Needed: the plate that closes a small gearbox and steadies its shafts, inside the capsule of a swimming robot fish. Datum: the plate's motor-side face z = 0, output shaft on the axis, +z away from the motor.

- Output shaft: 2 mm, about 1,040 rpm. At assembly its 1.5 mm end must find, unseen, a cup with a 2.25 mm mouth at z = 22.
- Pinion axle: 1.5 mm, at (0, -8.2), ending at z = 10. Its pinion, 6.4 mm across, passes through the plate and ends at z = 8.2.
- Third pin: 1.5 mm, at (-7.3, -4.1), ending at z = 1.
- Three pillars just under 4 mm across arrive at radius 10.6, at 65, 155 and 335 degrees, and enter 0.5 mm. The last two take 1.7 mm screws.
- The capsule has a 30.6 mm bore, a shoulder at z = 1.5 open to 29 mm, and a key 1.6 mm wide at +y, reaching in to radius 14.2.
- Beyond the shoulder the capsule narrows, to 19 mm across at z = 5. A recess 7.2 mm across makes room for the pinion, and from z = 6 the capsule is open below to a crown wheel, which the pinion drives. The wheel's teeth reach up to y = -10.25, and its post begins at z = 10.9.
- 4 N holds the set on that shoulder.
- 20,000 a year.

One steel shaft runs in this plate and two steel pins rest in it, so I make it of acetal, which is its own bearing. One moulding holds every hole in line.

The blind cup decides the main feature: a guide tube 10 mm long, bored 2.15 mm. The shaft can tilt by 0.15 mm over that length, so at the cup, 17 mm beyond the tube's middle, it strays by about 0.26 mm. The disc's play in the capsule's bore adds 0.1, which makes 0.36. The cup's mouth accepts 0.375, so there is next to nothing to spare, and only for a set that goes in square. One that leans can miss: it then stops over 1 mm short of the shoulder, and must be rocked until the end drops in. Check its depth before the capsule is closed.

The pinion needs a 7.2 mm window beside the tube. An arm from the tube's far end reaches over the window and carries the axle's end in a 1.6 mm hole, so the axle is held on both sides of the pinion.

The disc is 30.4 mm across and 1.5 thick, and rests on the shoulder with 0.7 mm of its rim. A 1.8 mm notch takes the key. Sockets 0.5 mm deep locate the pillars before the screws go in.

CAD program (build123d, mm):

```python
"""Bearing plate."""

import math
from build123d import *

DRAFT = 1  # short faces
DEEP_DRAFT = 0.6  # polished faces 8 to 9 deep
GLUE = 0.05  # clearance a side, round the two pins that rest in the plate
PIN_D = 1.5
LEAD_IN = 0.3
SCREW_CLEAR = 1.9
KEY_W = 1.6
KEY_H = 1
MODULE = 0.4
MOTOR_TEETH = 12
LAY_TEETH = 30
CENTRES, CROWN_PINION_Z = MODULE * (MOTOR_TEETH + LAY_TEETH) / 2, -8.2
LAY_ANGLE = math.degrees(math.acos(-CROWN_PINION_Z / 2 / CENTRES))  # of the third pin, from straight down: it stands as far from the pinion axle as from the output shaft
LAY_AT = tuple(Vector(0, -CENTRES).rotate(Axis.Z, -LAY_ANGLE))[:2]
FRAME_T, FRAME_R, BEARING_PLATE_Y = 1.5, 15.2, 45
PILLAR_R, PILLAR_ANGLES, PILLAR_D, PILLAR_SEAT = 10.6, (155, 335, 65), 4.2, 0.5  # the first two take the screws
FRAME_WINDOW_D = 7.2
GUIDE_D, GUIDE_END, OUTRIGGER_D, OUTRIGGER_T = 4.4, 55, 3.2, 1.6
OUTPUT_BODY_D = 2
DOWN = (Align.CENTER, Align.CENTER, Align.MAX)


def slope(angle):
    return math.tan(math.radians(angle))


def outline(points, plane=Plane.XY):
    with BuildSketch(plane) as sketch:
        Polygon(*points, align=None)
    return sketch.sketch


def cone(d, z0, z1, draft=DRAFT):
    """A boss or core pin, d across at z0, that narrows toward z1."""
    with BuildPart() as part:
        revolve(outline([(0, z0), (d / 2, z0), (d / 2 - abs(z1 - z0) * slope(draft), z1), (0, z1)], Plane.XZ), Axis.Z)
    return part.part


def drafted(points, z0, z1, draft=DEEP_DRAFT, inset=0):
    """A plan drawn from z0 to z1, its sides leaning in by the draft."""
    with BuildPart() as part:
        for z, step in ((z0, inset), (z1, inset + abs(z1 - z0) * slope(draft))):
            with BuildSketch(Plane.XY.offset(z)):
                Polygon(*points, align=None)
                if step:
                    offset(amount=-step, kind=Kind.INTERSECTION)
        loft(ruled=True)
    return part.part


def oblong(x0, x1, y0, y1):
    return [(x0, y0), (x1, y0), (x1, y1), (x0, y1)]


def bore(d, mouth, end):
    """A hole along z, with a lead-in at its mouth."""
    with BuildPart() as part:
        revolve(outline([(0, mouth), (d / 2 + LEAD_IN, mouth), (d / 2, mouth + math.copysign(LEAD_IN, end - mouth)), (d / 2, end), (0, end)], Plane.XZ), Axis.Z)
    return part.part


def polar(r, angle):
    return tuple(Vector(r, 0).rotate(Axis.Z, angle))[:2]


def pillars():
    return [polar(PILLAR_R, angle) for angle in PILLAR_ANGLES]


def pinion_window():
    """The crown pinion's room, through the bearing plate and up to its outrigger."""
    with BuildPart() as room:
        with Locations((0, CROWN_PINION_Z)):
            add(cone(FRAME_WINDOW_D, 0, GUIDE_END - OUTRIGGER_T - BEARING_PLATE_Y, DEEP_DRAFT))
    return room.part


def bearing_plate_seats():
    """What opens toward the motor: seats of the pillars, and holes of the output shaft and both pins."""
    length = GUIDE_END - BEARING_PLATE_Y
    with BuildPart() as seats:
        with Locations(*pillars()):
            add(bore(PILLAR_D - 0.15, 0, PILLAR_SEAT))
        add(bore(OUTPUT_BODY_D + 0.15, 0, length))
        with Locations(LAY_AT):
            add(bore(PIN_D + 2 * GLUE, 0, FRAME_T))
        with Locations((0, CROWN_PINION_Z)):
            add(bore(PIN_D + 2 * GLUE, length - OUTRIGGER_T, length))
    return seats.part


length = GUIDE_END - BEARING_PLATE_Y
with BuildPart() as plate:
    with BuildSketch():
        Circle(FRAME_R)
        with Locations(*pillars()[:2]):
            Circle(SCREW_CLEAR / 2, mode=Mode.SUBTRACT)
        with Locations((0, FRAME_R)):
            Rectangle(KEY_W + 0.2, 2 * KEY_H + 0.4, mode=Mode.SUBTRACT)
    extrude(amount=FRAME_T)
    # A long guide aims the output shaft at its cup; from it hangs the outrigger for the crown axle
    add(cone(GUIDE_D, FRAME_T, length, DEEP_DRAFT))
    add(drafted(oblong(-FRAME_T / 2, FRAME_T / 2, CROWN_PINION_Z, 0), FRAME_T, length))
    with Locations((0, CROWN_PINION_Z, length)):
        Cylinder(OUTRIGGER_D / 2, OUTRIGGER_T, align=DOWN)
    add([pinion_window(), bearing_plate_seats()], mode=Mode.SUBTRACT)

result = plate.part
```
